A servo motor drives a robot's shoulder reducer through this piece. It turns three 55-tooth gears of module 2 at once, each 72 mm from the motor's axis and 22 mm wide, with their middle 133 mm in front of the motor's face. The motor's shaft is 32 mm in diameter from 6 to 58 mm in front of that face, with a 10 × 8 × 32 key from 12 to 44 mm and an M8 thread in its end. The way in is a 64 mm bore, and the wall of the driven link stands 154 mm in front of the motor's face. Peak torque is 88 N m in both directions, in grease, and 400 pieces are needed a year.

A distance of 72 mm with 55 teeth leaves 17 teeth, so the root is only 29 mm across. The 32 mm shaft can't pass through that. The piece therefore has a socket at the rear and solid teeth in front, with a 9 mm hole for a long M8 screw that draws the socket's floor against the shaft's end. The screw's head is 8 mm high and ends 1 mm short of the link's wall.

The socket's hub is 50 mm across. That leaves 5.6 mm over the keyway and passes the 64 mm bore. The keyway stops 12 mm short of the socket's floor. In a plain 32 mm socket it would end there against a solid step 3.4 mm high, so a single-point broach couldn't run out and its chips would have no room. Those last 12 mm are therefore turned out to 41 mm in diameter, just past the keyway's corners at 40.1 mm, which leaves a 4.5 mm wall. The shaft is held over the other 40 mm. In front, a 27 mm neck lies below the tooth root so the hob can run out; at 88 N m it sees about 23 MPa of shear.

The teeth are 24 mm wide, 1 mm over the gears on each side. Each mesh carries 88 / 0.017 / 3 = 1.7 kN. I use 16MnCr5, hobbed and case-hardened, with the bore ground afterwards.

The model, in build123d:

```python
"""Pinion. z = 0 is the motor's face, and the piece lies in front of it, toward -z."""

import math
from functools import cache
from types import SimpleNamespace as Sizes
from build123d import *

LEAD = 0.8  # lead-in chamfer of seats, spigots and shaft ends
CLEAR = {3: 3.4, 4: 4.5, 5: 5.5, 6: 6.6, 8: 9, 10: 11, 12: 13.5, 16: 17.5, 20: 22}  # clearance holes
CENTRE = [(0, 0)]


def polar(r, angle, centre=(0, 0)):
    return centre[0] + r * math.cos(math.radians(angle)), centre[1] + r * math.sin(math.radians(angle))


def ring(d, count, start=0, centre=(0, 0)):
    """A bolt circle."""
    return [polar(d / 2, start + 360 * k / count, centre) for k in range(count)]


MODULE, BACKLASH, GEAR_W = 2, 0.12, 22
PINION_TEETH = 17
PINION_REACH = 133  # from a shoulder motor's face to the middle of the teeth
LARGE = Sizes(side=180, corner=22, pcd=200, bolt=12, pilot=114.3, front=24, frame=150, rear=20, cover=90, stator=155, gap=116, stack=118, core=42, end=32, end_l=58,
              key=(10, 8, 32), nose=(35, 72, 17),
              heel=(30, 62, 16), seal=52, brake=(140, 46, 25), brake_key=(8, 7, 18), brake_screw=6, tie=8, tie_at=(79, 42), end_screw=8, plug=32, rated=35, peak=88,
              o_ring=120, bolt_l=40, tie_l=190, brake_screw_l=55)
SMALL = Sizes(side=130, corner=16, pcd=145, bolt=8, pilot=110, front=20, frame=80, rear=18, cover=76, stator=108, gap=76, stack=48, core=30, end=22, end_l=42,
              key=(6, 6, 25), nose=(25, 52, 15),
              heel=(20, 47, 14), seal=40, brake=(90, 32, 17), brake_key=(5, 5, 14), brake_screw=4, tie=5, tie_at=(56.5, 29), end_screw=6, plug=20, rated=8.3, peak=23,
              o_ring=115, bolt_l=35, tie_l=120, brake_screw_l=40)


def up(z, points=CENTRE, frame=Location()):
    """Places on a face that looks along +z."""
    return [frame * Pos(x, y, z) for x, y in points]


def turned(*profile):
    """A solid of revolution about z, from corners (diameter, z), or (diameter, z, r) where one is rounded."""
    face = Face(Wire.make_polygon([(d / 2, 0, z) for d, z, *_ in profile]))
    for d, z, r in (corner for corner in profile if len(corner) == 3):
        face = face.fillet_2d(r, [face.vertices().sort_by_distance((d / 2, 0, z))[0]])
    return Solid.revolve(face, 360, Axis.Z)


def disc(d, z0, z1, at=(0, 0)):
    return Solid.make_cylinder(d / 2, abs(z1 - z0), Plane((*at, min(z0, z1))))


def seat(places, d, depth):
    """Bores with a lead-in."""
    add([place * turned((0, -depth), (d, -depth), (d, -LEAD), (d + 2 * LEAD, 0), (0, 0)) for place in places], mode=Mode.SUBTRACT)


def teeth(count, z0, z1):
    """An involute spur wheel, 20 degrees, with a tooth on +x."""
    pitch = count * MODULE / 2
    base, root, tip = pitch * math.cos(math.radians(20)), pitch - 1.25 * MODULE, pitch + MODULE
    involute = lambda r: math.degrees(math.tan(a := math.acos(min(base / r, 1))) - a)
    half = lambda r: math.degrees((math.pi * MODULE / 2 - BACKLASH) / (2 * pitch)) + involute(pitch) - involute(r)
    start = max(base, root)
    radii = (start, (start + tip) / 2, tip)
    edges = []
    for k in range(count):
        spot = lambda r, side, tooth=k: polar(r, 360 * tooth / count + side * half(r))
        edges += [Edge.make_three_point_arc(*[spot(r, side) for r in radii]) for side in (-1, 1)]
        edges += [Edge.make_line(spot(tip, -1), spot(tip, 1)), Edge.make_line(spot(root, 1), spot(root, -1, k + 1))]
        if start > root:
            edges += [Edge.make_line(spot(root, side), spot(start, side)) for side in (-1, 1)]
    return Solid.extrude(Pos(0, 0, z0) * Face(Wire(edges)), (0, 0, z1 - z0))


SOCKET_MOUTH = -6  # where a motor's shaft steps down to its end
PINION_TOP, PINION_END = -PINION_REACH + GEAR_W / 2 + 1, -PINION_REACH - GEAR_W / 2 - 1
NECK = (27, -90)  # the hob runs out here
RUN_OUT_D = 41  # the socket past the keyway, wider than the keyway's corners


def keyway_reach(d, key):
    return d / 2 + key[1] * 0.4 + 0.2


def keyway_length(m):
    """From the socket's mouth. Past its end the socket is turned out for the broach."""
    return m.key[2] + 8


def pinion_body(m, *outside, bore=0):
    """Bored for the motor's shaft, against whose end a screw draws it."""
    with BuildPart() as blank:
        bore = bore or CLEAR[m.end_screw]
        add(turned((bore, outside[0][1]), *outside, (bore, SOCKET_MOUTH)))
        seat(up(SOCKET_MOUTH), m.end, m.end_l + SOCKET_MOUTH)
    return blank.part


def pinion_blank():
    tip, (neck, z) = (PINION_TEETH + 2) * MODULE, NECK
    return pinion_body(LARGE, (tip, PINION_END), (tip, PINION_TOP), (neck, PINION_TOP), (neck, z), (tip, z), (tip, z + 2), (50, z + 12), (50, SOCKET_MOUTH))


def cut_teeth_and_keyway(m, count, z0, z1):
    """The keyway is DIN 6885."""
    add(disc((count + 4) * MODULE, z0, z1) - teeth(count, z0, z1), mode=Mode.SUBTRACT)
    add(Pos(0, -m.key[0] / 2, SOCKET_MOUTH - keyway_length(m)) * Solid.make_box(keyway_reach(m.end, m.key), m.key[0], keyway_length(m)), mode=Mode.SUBTRACT)


@cache
def make_pinion():
    with BuildPart() as pinion:
        add(pinion_blank())
        add(disc(RUN_OUT_D, -LARGE.end_l, SOCKET_MOUTH - keyway_length(LARGE)), mode=Mode.SUBTRACT)  # the broach runs out here
        cut_teeth_and_keyway(LARGE, PINION_TEETH, PINION_END, PINION_TOP)
    return pinion.part


for m in (LARGE, SMALL):
    m.frame_end = m.front + m.frame
    m.brake_z = m.frame_end + m.rear
    m.encoder_z = m.brake_z + m.brake[1]
    m.top = m.brake_z + m.cover
    m.stack_z = m.front + 14
    m.ties = [polar(math.hypot(*m.tie_at), math.degrees(math.atan2(m.tie_at[1], m.tie_at[0])) + a) for a in (0, 90, 180, 270)]
    m.tie_hole = m.tie + 1  # as extruded in the frame
    m.brake_screws = ring(m.brake[0] - 16, 3, 90)
    m.lead_hole = (0, 14 - m.brake[0] / 2)
    m.plug_at = Pos(0, -m.side / 2, m.frame_end - 21) * Rot(90, 0, 0) * Rot(0, 0, 180)

result = make_pinion()
```
